Three sauce nozzles in a box must hang beside a kiosk's serving hatch, and the only strong place is a rib on the left wall. From the middle of the rib's two M5 threads, which lie 18 mm before and behind it (x right, y rearwards, z up, in mm), the box, 78 wide and from y = −25 to 20, is centred at x = 315.5 and reaches up to z = −92. It is open above; two M3 screws hold its flat front lip at x = 315.5 ± 29, y = −34. Three 8 mm hoses come down at x = 268 to 301, y = −3, and spread to the right into the box. The hatch opening, from x = 72 to 207, must stay free below z = −17. Box, hoses and sauce weigh 0.5 kg. Sauce drips and daily washing are normal, and 200 brackets are needed a year.

The straight way from rib to box would cross the hatch. The arm therefore runs above it and is cranked down beside it, with the riser 36 mm clear of the opening. Sauce and washing ask for stainless steel; I cut one blank from 2 mm sheet and bend it.

A 40 mm lip along the arm's front edge keeps it from sagging. It ends 1 mm above the limit over the hatch.

The weak section is the tab on the rib, below the bend: the lip stops short of it, and its two 6 mm screw holes leave only 43.5 × 2 mm of its 55.5. The box at 314 mm and the bracket's own 0.6 kg, centred at 165 mm, bring about 2.5 N m there; over 29 mm³ that is up to 86 MPa. It holds the box well, but it is no handle to lean on.

The foot covers the open box, and its forward lip lies on the box's own and takes the two M3 screws. A rounded window of 84 × 24 mm lets the hoses through as they spread.

The model, in FreeCAD:

```python
"""Sauce bracket. Its arm crosses above the hatch, and is cranked down to the sauce block beside it.
The origin is the kiosk's, on the floor under the middle of the door's face; the middle of the rib's two threads lies at (-448.5, 125, 992)."""

import math

import FreeCAD as App
import Part
from FreeCAD import Vector

DOWN = Vector(0, 0, -1)
LEFT = Vector(-1, 0, 0)
RIGHT = Vector(1, 0, 0)
FRONT = Vector(0, -1, 0)
CLEAR = {3: 3.4, 4: 4.5, 5: 5.5, 6: 6.6, 8: 9}  # clearance holes, by thread
SKIN = 1.5
SHEET = 2
WIDTH = 940
HALF = WIDTH / 2
WALL_X = HALF - SKIN
RIB_W = 60
RIB_H = 20
RIB_X, RIB_YS, RIB_HOLE = WALL_X - RIB_H, (125, 310), 18
PATH_Y = 120
SAUCE_X = -133
STEADY_Z = 1510
BLOCK_W = 78
BLOCK_Y = (100, 145)
BLOCK_Z = (830, 900)
BLOCK_LIP = 15
BLOCK_LIP_HOLES = [(x, BLOCK_Y[0] - 9) for x in (-29, 29)]
RIB_BOLT_ZS = {"dropper": 778, "sauce": 992, "shelf": 1172, "steady": STEADY_Z - 22}


def face_at(y):
    """A sketch plane that looks at the customer: its x is x, its y is z."""
    return App.Placement(Vector(0, y, 0), App.Rotation(Vector(1, 0, 0), 90))


def side_at(x):
    """A sketch plane across the arm: its x is y, its y is z."""
    return App.Placement(Vector(x, 0, 0), App.Rotation(Vector(1, 1, 1), 120))


def level_at(z):
    return App.Placement(Vector(0, 0, z), App.Rotation())


def outline(points, radii, on):
    """A polygon with a radius for each corner, 0 for a sharp one."""
    points = [Vector(*p) for p in points]
    corners = []
    for i, (p, r) in enumerate(zip(points, radii)):
        if not r:
            corners.append((p, None, p))
            continue
        a = (points[i - 1] - p).normalize()
        b = (points[(i + 1) % len(points)] - p).normalize()
        half = a.getAngle(b) / 2
        middle = (a + b).normalize() * (r / math.sin(half) - r)
        setback = r / math.tan(half)
        corners.append((p + a * setback, p + middle, p + b * setback))
    edges = []
    for i, (start, middle, end) in enumerate(corners):
        edges.append(Part.LineSegment(corners[i - 1][2], start).toShape())
        if middle is not None:
            edges.append(Part.Arc(start, middle, end).toShape())
    face = Part.Face(Part.Wire(edges))
    face.Placement = on
    return face


def folded(line, t, on):
    """The section of a bent sheet: line is one face, the metal lies to its left, the inside radius is t."""
    line = [Vector(*p) for p in line]
    ways = [(b - a).normalize() for a, b in zip(line, line[1:])]
    lefts = [Vector(-w.y, w.x, 0) for w in ways]
    other = [p + (a + b) * (t / (1 + a.dot(b))) for p, a, b in zip(line, [lefts[0], *lefts], [*lefts, lefts[-1]])]
    turns = [a.cross(b).z > 0 for a, b in zip(ways, ways[1:])]
    line_radii = [0, *[2 * t if left else t for left in turns], 0]
    other_radii = [0, *[t if left else 2 * t for left in turns], 0]
    return outline(line + other[::-1], line_radii + other_radii[::-1], on)


def holes(spots, d, way, depth):
    """Holes that start at the spots and run along way."""
    return [Part.makeCylinder(d / 2, depth, Vector(*p), way) for p in spots]


def block(xs, ys, zs):
    return Part.makeBox(xs[1] - xs[0], ys[1] - ys[0], zs[1] - zs[0], Vector(xs[0], ys[0], zs[0]))


def span(size, centre=0):
    return centre - size / 2, centre + size / 2


DUCT_X = (-204, -138)

foot, top, crank, (front, back), relief = BLOCK_Z[1] + SHEET, RIB_BOLT_ZS["sauce"] + 24, DUCT_X[0], span(RIB_W, RIB_YS[0]), 2 * SHEET + 0.5

arm = folded(
    [(SAUCE_X + BLOCK_W / 2 + 3, foot), (crank, foot), (crank, top), (-RIB_X, top), (-RIB_X, top - 38)],
    SHEET,
    face_at(back),
).extrude(FRONT * (back - front - relief))
flange = folded(
    [(back, top), (front, top), (front, top - 40)],
    SHEET,
    side_at(relief - RIB_X),
).extrude(RIGHT * (RIB_X + crank - relief - 12))
ear = outline(
    [(front + relief, foot + 10), (front + relief, top - 12), (front - 15, top - 12), (front - 15, foot + 62)],
    [0] * 4,
    side_at(crank),
).extrude(LEFT * SHEET)
lip = block((SAUCE_X - BLOCK_W / 2, SAUCE_X + BLOCK_W / 2 + 3), (BLOCK_Y[0] - BLOCK_LIP, BLOCK_Y[0]), (BLOCK_Z[1], foot))
piece = arm.multiFuse([flange, ear, lip]).removeSplitter()

cuts = holes([(SAUCE_X + x, y, foot) for x, y in BLOCK_LIP_HOLES], CLEAR[3], DOWN, SHEET)
(x0, x1), (y0, y1) = span(84, SAUCE_X - 14), span(24, PATH_Y + 2)
slot = outline([(x0, y0), (x1, y0), (x1, y1), (x0, y1)], [8] * 4, level_at(foot))
cuts.append(slot.extrude(DOWN * SHEET))  # the sauce hoses pass here
cuts += holes([(-RIB_X, RIB_YS[0] + s * RIB_HOLE, RIB_BOLT_ZS["sauce"]) for s in (-1, 1)], 6, RIGHT, SHEET)

result = piece.cut(cuts).removeSplitter()
Part.show(result)
```
